On each side of a mower a rod links the front and rear lift cranks, so that both ends of the cutting deck rise together. The two crank pins are 313 mm apart.

Each end carries a bought DIN 71752 clevis with an M10 thread. Measured from its pin, the fork's slot ends at 40 and the thread runs from there to 60. A jam nut 8.4 high locks it. The fitter levels the deck by changing the rod's length, so leave some adjustment.

The deck's weight pulls the rod, with up to 600 N if the rear cranks carry all of it. It lives in dust and wet clippings. Please plan for 1,200 a year.

The clevis thread sets the diameter, and the load does not question it: 600 N on an M10 thread's 58 mm² is 10 MPa. Plain 10 mm S235 rod, cut to length and threaded at both ends, is enough. It is zinc plated after threading, because bare threads would rust in the wet clippings and seize in the clevises.

My choice is the length. At 229 mm each end stops 42 from its pin. That leaves 18 mm of thread engaged and keeps the rod's end 2 mm short of the fork's slot. Each thread is 32 long: 18 in the clevis, 8.4 under the nut and 5.6 spare, so the nut can be backed off to free the clevis.

A clevis turns in half turns, which changes the length by 0.75 mm a step, fine enough to level a deck. The ends have 0.8 chamfers, which start the nut and clevis cleanly.

CAD program (build123d, mm):

```python
"""Tie rod."""

from build123d import *

UP = (Align.CENTER, Align.CENTER, Align.MIN)
PIVOT_XS = (-301, 12)
TIE_D = 10
TIE_SHORT = 42
TIE_L = PIVOT_XS[1] - PIVOT_XS[0] - 2 * TIE_SHORT


def rod(d, z0, z1, at=(0, 0), mode=Mode.ADD):
    with Locations((*at, min(z0, z1))):
        Cylinder(d / 2, abs(z1 - z0), align=UP, mode=mode)


d = TIE_D
length = TIE_L

with BuildPart() as part:
    rod(d, 0, length)
    chamfer(part.edges().filter_by(GeomType.CIRCLE), 0.8)

result = part.part
```
